Each end of a cable drum on an outdoor robot needs a closure that centres the drum's tube (110 mm outside, 100 mm bore) and lets it turn on a 20 x 42 x 12 ball bearing. Measured from the tube's end, a fixed side plate stands 14 mm outboard, but it faces the drum's edge only below and behind, and above the axle it ends 22 mm from the axis; inside the tube, the face of a 72 mm hub motor or slip ring lies 8 mm inboard, with four M5 threads on a 62 mm circle, and three tie rods with M6 threads on an 86 mm circle end at nearly the same depth. The cable is 2.5 mm thick, is wound up to 130 mm diameter and must never slip down beside the drum; it pulls with about 15 N, the motor gives 4 Nm at peak, and 40 ends are needed a year.

Everything here is round and concentric, so I turn it from aluminium and drill the screw holes in a jig. The loads are small; the fits set the shape.

A 99.6 mm spigot, 8 mm long, centres the tube, and its face meets the motor or slip ring. The 42 mm bearing seat is 12 mm deep from the outer face, with a shoulder bored to 34 mm behind it. Spigot and flange together are 16 mm thick there, so the whole bearing fits inside.

The flange is 146 mm across, 8 mm higher all round than the full winding. From its edge a rim 3 mm thick reaches 5 mm further outboard and stops 1 mm from the side plate. A 2.5 mm cable can't enter that gap. But the side plate faces less than half of the rim. Above and in front, a loop that jumps the flange can drop past the rim into the 6 mm between flange and plate, and wind itself round the axle. So I ask the side plates' designer to widen both plates until they cover a 148 mm circle about the axle, 1 mm beyond the rim all round; at 150 mm they would run into the foot of the antenna's post, which stands on one of them. The rim is drawn for these wider plates and relies on them: with them the 1 mm gap runs the whole way round. All seven screws are countersunk, so no head can touch the side plate.

CAD program (FreeCAD, mm):

```python
"""Drum end."""

import math
import FreeCAD as App
import Part
from FreeCAD import Vector

CLEAR = {3: 3.4, 4: 4.5, 5: 5.5, 6: 6.6, 8: 9, 10: 11}  # ISO 273 clearance holes
LEAD = 0.5


def polar(r, angle, centre=(0, 0)):
    return centre[0] + r * math.cos(math.radians(angle)), centre[1] + r * math.sin(math.radians(angle))


def pitch_circle(d, count, start=0):
    return [polar(d / 2, start + 360 * k / count) for k in range(count)]


def heading(a, b):
    return math.degrees(math.atan2(b[1] - a[1], b[0] - a[0]))


DRUM_D = 130
DRUM_WALL = 5
DRUM_CORE, DRUM_END_T, DRUM_STAYS, DRUM_UNIT_BOLTS = 110, 8, pitch_circle(86, 3, 90), pitch_circle(62, 4)
DRUM_LIP = (3, 5)  # wall and height of a rim that runs 1 mm from the side plate, to keep the cable out
WHEEL_BEARING = (20, 42, 12)


def section(*points):
    """Half section of a round piece through points (diameter, z), or (diameter, z, chamfer)."""
    flat, corners = [(p[0] / 2, p[1]) for p in points], []
    for k, p in enumerate(points):
        beside = (flat[k - 1], flat[(k + 1) % len(flat)])
        corners += [polar(p[2], heading(flat[k], q), flat[k]) for q in beside] if len(p) > 2 else [flat[k]]
    return Part.Face(Part.makePolygon([Vector(u, 0, v) for u, v in corners + corners[:1]]))


def on(z, points):
    return [Vector(u, v, z) for u, v in points]


def drill(body, d, depth, points):
    """Holes down from a face that looks up."""
    return body.cut([Part.makeCylinder(d / 2, depth, p - Vector(0, 0, depth)) for p in points])


def countersink(body, m, depth, points):
    """Clearance holes for ISO 10642 heads."""
    body = drill(body, CLEAR[m], depth, points)
    head = 0.62 * m
    return body.cut([Part.makeCone(m / 2, 1.12 * m, head, p - Vector(0, 0, head)) for p in points])


def make_drum_end():
    (_, od, w), t = WHEEL_BEARING, DRUM_END_T
    spigot, rim, (wall, lip) = DRUM_CORE - 2 * DRUM_WALL - 0.4, DRUM_D + 16, DRUM_LIP
    profile = section((34, -t, LEAD), (spigot, -t, 1), (spigot, 0), (rim, 0, 1), (rim, t + lip, 0.3), (rim - 2 * wall, t + lip, 0.3),
                      (rim - 2 * wall, t), (od, t, LEAD), (od, t - w), (34, t - w))
    body = profile.revolve(Vector(0, 0, 0), Vector(0, 0, 1), 360)
    body = countersink(body, 6, 2 * t, on(t, DRUM_STAYS))
    body = countersink(body, 5, 2 * t, on(t, DRUM_UNIT_BOLTS))
    return body


result = make_drum_end()
Part.show(result)
```
